A tilting cooker draws its cooling air in from below. This hatch lets the air through, keeps fingers out of the fan, and carries fan, heat sink and power electronics as one unit that comes out for service.

- Datum: the fan's axis. Positions are (across, along), in mm.
- The opening to be closed is 190 × 320 mm. The flat around it extends ±130 across and ±200 along.
- M4 threads in the cradle's folded edges at (±82, ±172) and (±107, 0). Each may be 1.5 mm off, square to its fold.
- The fan is 160 mm square, with M4 screws on a 138.5 mm square and a 60 mm hub. Its blades start 7 mm behind the face that lies on this hatch.
- Load: about 3 kg on the fan's screws, at tilts from 50° down to 70° up.
- Splashes from the counter.
- 1,200 a year.

Air, fingers and weight all meet in one plate, so guard and carrier are cut as one: a flat blank of 1.2 mm stainless steel 304, 238 × 368 mm, lapping the opening by 24 mm all round.

The grille has 199 round holes, 8 mm wide, on a 10 mm triangular pitch, with 2 mm of metal between them. They lie within a circle of 158 mm diameter, just inside the fan's 160 mm outline. In all 100 cm² is open. A laser cuts this in the same pass as the outline, so a separate wire guard would only add a part.

Ring slots of the same width would open about 108 cm², but they wouldn't keep fingers out. ISO 13857 asks for 20 mm between an 8 mm slot and the danger, and the blades run 7 mm behind the plate. Behind an 8 mm round hole it asks for 5 mm.

An open grille alone wouldn't stop splashes, and the fan would draw them in toward the power electronics. A channel of the same sheet therefore lies below the grille, 200 mm square and 30 mm deep inside, closed at front and rear and open at the two sides, which face level at every tilt. At each side its floor reaches 26 mm past the outermost holes. The sides let air in through 119 cm², more than the grille has open. Short TIG seams join the front and rear walls to the plate. Four 10 mm holes in the floor let the fan's screws, their washers and a driver through, and snap-in plugs then shut them.

The threads sit in folded edges, and folds wander. The six screw holes are therefore slots of 7.5 × 5 mm, each lying across its fold, which gives the M4 screws 1.75 mm either way.

The model, in CadQuery:

```python
"""Bottom cover."""

import cadquery as cq

SKIN = 1.2
CLEAR = {3: 3.4, 4: 4.5, 5: 5.5, 6: 6.6, 8: 9, 10: 11}  # clearance holes, ISO 273 medium
FAN = 160
FAN_PITCH = 138.5
HATCH_X, HATCH_Y, HATCH_LAP = 95, 160, 24  # half the opening in the bottom, and the cover's overlap
HATCH_SCREWS = [*[(x, y) for x in (-82, 82) for y in (-172, 172)], (-107, 0), (107, 0)]
HATCH_SLOT = (7.5, 5)  # under each screw's head, across the bends that place its nut
GRILLE_D, GRILLE_HOLE, GRILLE_PITCH = FAN - 2, 8, 10  # round holes, since slots of this width would let fingers reach the blades
CHANNEL, CHANNEL_H, CHANNEL_ACCESS = 200, 30, 10  # against splashes; its floor has plugged holes for the fan's screws
square = lambda pitch: [(x * pitch / 2, y * pitch / 2) for x in (-1, 1) for y in (-1, 1)]
triangular = lambda pitch, n: [((i + j / 2) * pitch, j * 0.75 ** 0.5 * pitch) for i in range(-n, n + 1) for j in range(-n, n + 1)]
GRILLE = [(x, y) for x, y in triangular(GRILLE_PITCH, GRILLE_D // GRILLE_PITCH) if x * x + y * y <= ((GRILLE_D - GRILLE_HOLE) / 2) ** 2]

plate = (
    cq.Workplane("XY")
    .box(2 * (HATCH_X + HATCH_LAP), 2 * (HATCH_Y + HATCH_LAP), SKIN, centered=(True, True, False))
    .edges("|Z").fillet(3)
    .pushPoints(GRILLE).circle(GRILLE_HOLE / 2).cutBlind(SKIN)
    .pushPoints([(x, y) for x, y in HATCH_SCREWS if y]).slot2D(*HATCH_SLOT, 90).cutBlind(SKIN)
    .pushPoints([(x, y) for x, y in HATCH_SCREWS if not y]).slot2D(*HATCH_SLOT).cutBlind(SKIN)
    .pushPoints(square(FAN_PITCH)).circle(CLEAR[4] / 2).cutBlind(SKIN)
)

# folded up at front and rear, and welded to the plate there
inside = (
    cq.Workplane("XY", origin=(0, 0, -CHANNEL_H))
    .box(CHANNEL, CHANNEL - 2 * SKIN, CHANNEL_H, centered=(True, True, False))
    .edges("|X and <Z").fillet(SKIN)
)
channel = (
    cq.Workplane("XY", origin=(0, 0, -CHANNEL_H - SKIN))
    .box(CHANNEL, CHANNEL, CHANNEL_H + SKIN, centered=(True, True, False))
    .edges("|X and <Z").fillet(2 * SKIN)
    .cut(inside)
    .pushPoints(square(FAN_PITCH)).circle(CHANNEL_ACCESS / 2).cutBlind(SKIN)
)

result = plate.union(channel)
```
